A depth camera looks out through a window in the waist of a home robot. This part joins the camera, and the front cover around it, to the frame.

Heights are from the camera's axis, distances forward from the front faces of two frame uprights.

1. The uprights are 20 mm wide, centred 40 mm to each side of the middle. Each has an M4 thread in its front face, 48 mm below the axis.
2. The camera's back is 62 mm forward. It has two M3 threads 45 mm apart, and in its middle a plug that needs 16 mm.
3. The cover has two bosses that end in the same plane as the camera's back, 18 mm to each side and 37 mm above the axis. They take 3.5 mm tapping screws from behind.
4. A plate 59 mm below the axis limits the room.
5. The camera weighs 75 g. Knocks on the cover reach 50 N at its bosses.
6. 1,500 a year, for dry rooms.

The camera's back and the cover's bosses share a plane, so one upright face should carry both. The camera then stays in line with its window, whatever the frame's tolerances.

The part is a Z of 2 mm S235: a short leg on the uprights, a shelf forward, and a tall leg to 45 mm above the axis. The lower leg hangs below the shelf, which leaves its two screws open to a driver from the front. It ends 57 mm below the axis, just clear of the plate.

The strip is 104 mm wide and covers both uprights. A 50 N knock at the bosses acts 85 mm above the lower screws. That is 4.25 N m on a section of 95 mm net, or about 67 MPa.

Laser cutting gives the 16 mm plug hole and the 3.4, 4 and 4.5 mm screw holes. Two bends and zinc plating finish it.

CAD program (FreeCAD, mm):

```python
"""Low camera bracket.

Heights are from the floor: the camera's axis lies at z = 288. Forward is -y, and the front faces of the uprights, here called spines, lie at y = 10.
"""

import FreeCAD as App
import Part
from FreeCAD import Vector

FAR = 600  # beyond any piece
CLEAR = {2.2: 2.6, 2.9: 3.4, 3: 3.4, 3.5: 4, 4: 4.5, 5: 5.5, 6: 6.6, 8: 9}  # clearance holes by screw
FORE = Vector(0, -1, 0)
RIGHT = Vector(1, 0, 0)
SIDES = (-1, 1)  # left and right, as a user who faces the robot sees them
LOW_WINDOW = Vector(0, -82, 288)  # seat of the camera's window, on the camera's axis
SHEET = 2
SPINE_X = 40
SPINE_Y = 30
SPINE = (20, 40)
SPINE_FRONT = SPINE_Y - SPINE[1] / 2
CAMERA_PITCH = 45
CAMERA_BACK = 30
CAMERA_BRACKET_W, CAMERA_PLUG = 104, 16
LOW_SCREW_Z = 240
LOW_SHELF_Z = 260
LOW_BOSS = (18, 325)


def rod(at, way, d, length):
    return Part.makeCylinder(d / 2, length, at, way)


def bent(path, thick, radius, width):
    """A bent strip, centred on the plane x = 0: the points run along one face, and the metal lies to their left."""
    lefts = [RIGHT.cross((b - a).normalize()) for a, b in zip(path, path[1:])]
    other = [p + (a + b) * (thick / (1 + a.dot(b))) for p, a, b in zip(path, [lefts[0], *lefts], [*lefts, lefts[-1]])]
    outline = [p - RIGHT * (width / 2) for p in [*path, *reversed(other), path[0]]]
    strip = Part.Face(Part.makePolygon(outline)).extrude(RIGHT * width)
    for p, q, a, b in zip(path[1:], other[1:], lefts, lefts[1:]):
        inner, outer = (q, p) if a.cross(b).x > 0 else (p, q)
        for corner, r in ((inner, radius), (outer, radius + thick)):
            edges = [e for e in strip.Edges if e.CenterOfMass.distanceToPoint(corner) < 0.01]
            strip = strip.makeFillet(r, edges)
    return strip


def camera_bracket(seat, screw_z, shelf_z, above):
    """A Z from the spine's front to the back of a depth camera, which reaches so far above the camera's middle."""
    back = seat - FORE * (CAMERA_BACK + SHEET)
    path = [
        Vector(0, SPINE_FRONT, screw_z - 9),
        Vector(0, SPINE_FRONT, shelf_z),
        Vector(0, back.y, shelf_z),
        Vector(0, back.y, back.z + above),
    ]
    holes = [rod(Vector(s * SPINE_X, SPINE_FRONT, screw_z), FORE, CLEAR[4], SHEET) for s in SIDES]
    holes.append(rod(back, FORE, CAMERA_PLUG, SHEET))
    holes += [rod(back + RIGHT * (s * CAMERA_PITCH / 2), FORE, CLEAR[3], SHEET) for s in SIDES]
    return bent(path, SHEET, SHEET, CAMERA_BRACKET_W).cut(holes)


bracket = camera_bracket(LOW_WINDOW, LOW_SCREW_Z, LOW_SHELF_Z, LOW_BOSS[1] + 8 - LOW_WINDOW.z)
bracket = bracket.cut([rod(Vector(s * LOW_BOSS[0], 0, LOW_BOSS[1]), FORE, CLEAR[3.5], FAR) for s in SIDES])

result = bracket
Part.show(result)
```
